In a small tracked robot, this part supports the turning 3 mm h9 axle of a free front wheel. Measured from the axle's line and the bearing's outboard face, it stands on a board 5 mm below the axis, inside a plastic saddle centred 5.75 mm inboard, 12.2 mm long at its foot and 11.0 mm at its top, with walls at least 12.2 mm apart. Two small wall pads 11.92 mm apart pinch it, roof beads press down from 4.8 mm above the axis, and a roof rib from 0.95 to 4.85 mm inboard, reaching down to 4.2 mm above the axis, must hold it endways. A collar on the axle turns 11.6 mm inboard, and the wheel's hub 0.8 mm outboard, with a loose 0.5 mm nylon washer between hub and bearing. The track pulls with up to 13 N at 10.3 mm outboard when stalled, and turns the axle at 130 rpm in use, indoors and without upkeep; the yearly need is 4,000.

The saddle sets the section: 12 × 10 mm fills it, so the pads pinch the sides and the beads load the top by 0.2 mm. A length of 11.5 mm lies between those of the saddle's foot and top, and leaves the collar 0.1 mm.

That length matters, because the wheel overhangs. The 3.05 mm reamed bore has at least 0.05 mm of play on an h9 axle; over some 11 mm of bore, that lets a 23 mm wheel radius lean at least 0.1 mm. The outer edge carries roughly twice the pull, about 25 N in a stall; in motion the axle rubs at only 20 mm/s.

C360 brass runs well against steel at that speed and cuts cleanly. The block is milled from drawn flat, with bore, thrust face and groove in one set-up. The groove, 4.2 mm long and 1 mm deep, clears the rib by 0.15 mm at each end and 0.2 mm below. It runs straight across, so a slotting cutter can reach it from the side. Chamfers of 0.3 mm lead the axle in.

CAD program (build123d, mm):

```python
"""Bearing block. Brass block that fills the saddle; z = 0 is the outboard face, toward the wheel, +y is up, and a groove in the top takes the saddle's rib."""

from build123d import *

FROM_TOP = (Align.CENTER, Align.CENTER, Align.MAX)
GEAR_W = 12
GEAR_H = 10
PLATE_T, MID_PLATE = 0.8, 5
BRACKET_L = 11.5
PLAY = 0.1
LEAD_IN = 0.3
KEY_H = 0.8
GROOVE_DEEP = KEY_H + 2 * PLAY
BEARING_D = 3.05  # reamed, so that an axle of h9 bar runs in it as it is sold

with BuildPart() as block:
    Box(GEAR_W, GEAR_H, BRACKET_L, align=FROM_TOP)
    Cylinder(BEARING_D / 2, BRACKET_L, align=FROM_TOP, mode=Mode.SUBTRACT)
    chamfer(block.edges().filter_by(GeomType.CIRCLE), LEAD_IN)
    with Locations((0, GEAR_H / 2, -PLATE_T)):
        Box(GEAR_W, 2 * GROOVE_DEEP, MID_PLATE - PLATE_T, align=FROM_TOP, mode=Mode.SUBTRACT)

result = block.part
```
